A hand lever on a grinder swings through 190 degrees, and a person pulls with 600 N at its end, 898 mm from the pivot; this piece is its pivot and holds the lever, a 28 mm round bar of hardened and tempered steel that must not be welded at its root. Measured inward from the outer friction washer's outside face: two 32 mm bushes lie at 2.5 to 22.5 and 38.5 to 58.5 mm, a sprung 8 mm locking pin, which stands opposite the middle of the lever's swing, reaches 5.5 mm into the shaft at 30.5 mm at both ends of the swing, a stop cam with a 24.3 mm square hole fills 61 to 73 mm and takes the lever's whole torque, and disc springs of 20.4 mm bore, pressed with 18.8 kN by an M20 × 1.5 lock nut 24 mm high, follow up to 94 mm. The bar's axis is 23 mm outside that face. Slurry splashes it, and 240 are needed a year.

The pull gives 600 × 0.898 = 539 N m, and all of it twists the shaft as far as the cam. In the 24 mm square that is 539,000 / (0.208 × 24³) = 187 MPa of shear, so the piece is turned from heat-treated 42CrMo4, head and shaft in one.

The head is 50 mm in diameter. The bar's socket runs through the axis and 17 mm beyond it, 42 mm deep in all, which keeps the edge pressure at 65 MPa. A socket that ended at the axis would see about 180. A screw along the axis holds the bar in, so no weld softens its root.

Behind the head come the 32 mm journal, the milled square and a 20 mm end for springs and nut, where 18.8 kN means about 70 MPa.

Two blind holes take the locking pin. They are 10 mm wide for its 8 mm, so that the cam meets its stop before the pin is loaded. Zinc plating protects the piece.

CAD program (CadQuery, mm):

```python
"""Bar hub."""

import cadquery as cq

SIDES = (-1, 1)
CLEAR = {3: 3.4, 4: 4.5, 5: 5.5, 6: 6.6, 8: 9, 10: 11, 12: 13.5, 16: 18.5}

CAB_Y = 203
CAB_DEPTH = 147
CAB_RIM = CAB_Y + CAB_DEPTH
CORNER_T = 8
BAR_Y = 425
BAR_D = 28
BAR_SWING = 190
BAR_HUB_D = 50
BAR_HUB_Y = (402, 445)
BAR_SOCKET = 17
SHANK_D = 32
SHANK_SQUARE = 24
SHANK_THREAD = (20, 1.5)
LINING_T = 2
CAM_T = 12
DISC_SPRING, DISC_FITTED = (20.4, 40, 2.25), 2.5  # DIN 2093 A 40, 3.15 high when free
DISC_NEST = 3
DISC_PACKS = 3
PLUNGER_LIFT = 6
PLUNGER_HOLE = 10
PLUNGER_ANGLE = 180 - BAR_SWING / 2  # from the bar; one hole in the shank meets the plunger in front, and its mirror image behind

POST_Y = (CAB_RIM - CORNER_T + 1, BAR_HUB_Y[0] - LINING_T)
CAM_Y = POST_Y[0] - LINING_T - CAM_T
PACK_H = DISC_FITTED + (DISC_NEST - 1) * DISC_SPRING[2]
BAR_NUT_Y, PLUNGER_Y = CAM_Y - DISC_PACKS * PACK_H, sum(POST_Y) / 2
SQUARE_Y, SHANK_END = (CAM_Y + 1, POST_Y[0] - 0.5), BAR_NUT_Y - 25.5


def make_bar_hub():
    """Head and shank in one. The outer friction washer's outside face is at z = 402, z points outward, and the bar's socket opens toward +x."""
    edge = 0.8
    thread_r, shank_r, hub_r = SHANK_THREAD[0] / 2, (SHANK_D - 0.05) / 2, BAR_HUB_D / 2
    part = (
        cq.Workplane("XZ")
        .polyline([
            (0, SHANK_END),
            (thread_r - edge, SHANK_END),
            (thread_r, SHANK_END + edge),
            (thread_r, SQUARE_Y[0]),
            (shank_r - edge, SQUARE_Y[0]),
            (shank_r, SQUARE_Y[0] + edge),
            (shank_r, BAR_HUB_Y[0]),
            (hub_r - edge, BAR_HUB_Y[0]),
            (hub_r, BAR_HUB_Y[0] + edge),
            (hub_r, BAR_HUB_Y[1] - edge),
            (hub_r - edge, BAR_HUB_Y[1]),
            (0, BAR_HUB_Y[1]),
        ])
        .close()
        .revolve(360, (0, 0, 0), (0, 1, 0))
    )

    around_square = (
        cq.Workplane("XY", origin=(0, 0, SQUARE_Y[0]))
        .circle(SHANK_D)
        .rect(SHANK_SQUARE, SHANK_SQUARE)
        .extrude(SQUARE_Y[1] - SQUARE_Y[0])
    )
    socket = (
        cq.Workplane("YZ", origin=(hub_r, 0, BAR_Y))
        .circle((BAR_D + 0.05) / 2)
        .extrude(-(hub_r + BAR_SOCKET))
    )
    screw = (
        cq.Workplane("XY", origin=(0, 0, BAR_HUB_Y[1]))
        .circle(CLEAR[6] / 2)
        .extrude(-(BAR_HUB_Y[1] - BAR_Y))
    )
    part = part.cut(around_square).cut(socket).cut(screw)

    plunger = (
        cq.Workplane("YZ", origin=(SHANK_D / 2, 0, PLUNGER_Y))
        .circle(PLUNGER_HOLE / 2)
        .extrude(-(PLUNGER_LIFT + 0.5))
    )
    for s in SIDES:
        part = part.cut(plunger.rotate((0, 0, 0), (0, 0, 1), s * PLUNGER_ANGLE))
    return part


result = make_bar_hub()
```
